The speed of a laboratory shaker is measured at one of its idle cranks, because the drive belt can slip. A part on that crank must interrupt the light beam of a fork sensor as it turns.

Heights are from the top of the crank's flange, radii from its axis.

- The flange is 34 mm across. It has M4 threads 9 mm behind the axis and 7 mm to either side. A 16 mm neck rises from it, 8 mm in front of the axis.
- The sensor's gap runs from 1.5 mm below the flange's top to 2.5 mm above it. The gap is closed at radius 46 mm, and the beam crosses at 34 mm.
- Speed is 30 to 300 rpm. The control needs at least 15 pulses a second at the slowest.
- The space is warm, and drips may reach it.
- 800 a year.

A thin slotted disc can do this job. I laser-cut it from 1 mm stainless steel and tumble it; it needs no coating against drips. Lying on the flange, it has 1.5 mm of air on each side in the sensor's 4 mm gap.

There are 36 slots, which give 36 × 30/60 = 18 pulses a second at 30 rpm, 3 more than the 15 asked for; 24 slots would give 12, 3 short. Each slot is 3 mm wide and runs from radius 30.5 to 37.5 mm, so the beam at 34 mm crosses its middle. About 2.6 mm of metal remains between slots at their inner ends.

The disc is 80 mm across. That leaves a 2.5 mm rim outside the slots and 6 mm to the closed end of the gap.

A 16.5 mm hole, 8 mm off centre, passes the crank's neck, and two 4.5 mm holes take the M4 screws.

The part in build123d (millimetres):

```python
"""Tacho disc."""

from build123d import *

THIN = 1
THROW = 8
NECK_HOLE = 16.5
COLLAR_SCREWS = ((-9, -7), (-9, 7))
DISC_D, DISC_SLOTS, DISC_SLOT = 80, 36, (7, 3)  # 18 pulses a second at 30 rpm


def pierce(places, d, depth=5):
    with Locations(*places):
        Hole(d / 2, depth)


with BuildPart() as disc:
    with BuildSketch():
        Circle(DISC_D / 2)
        with PolarLocations(DISC_D / 2 - 6, DISC_SLOTS):
            SlotOverall(*DISC_SLOT, mode=Mode.SUBTRACT)
    extrude(amount=THIN)
    pierce([Pos(THROW, 0)], NECK_HOLE)
    pierce([Pos(*at) for at in COLLAR_SCREWS], 4.5)

result = disc.part
```
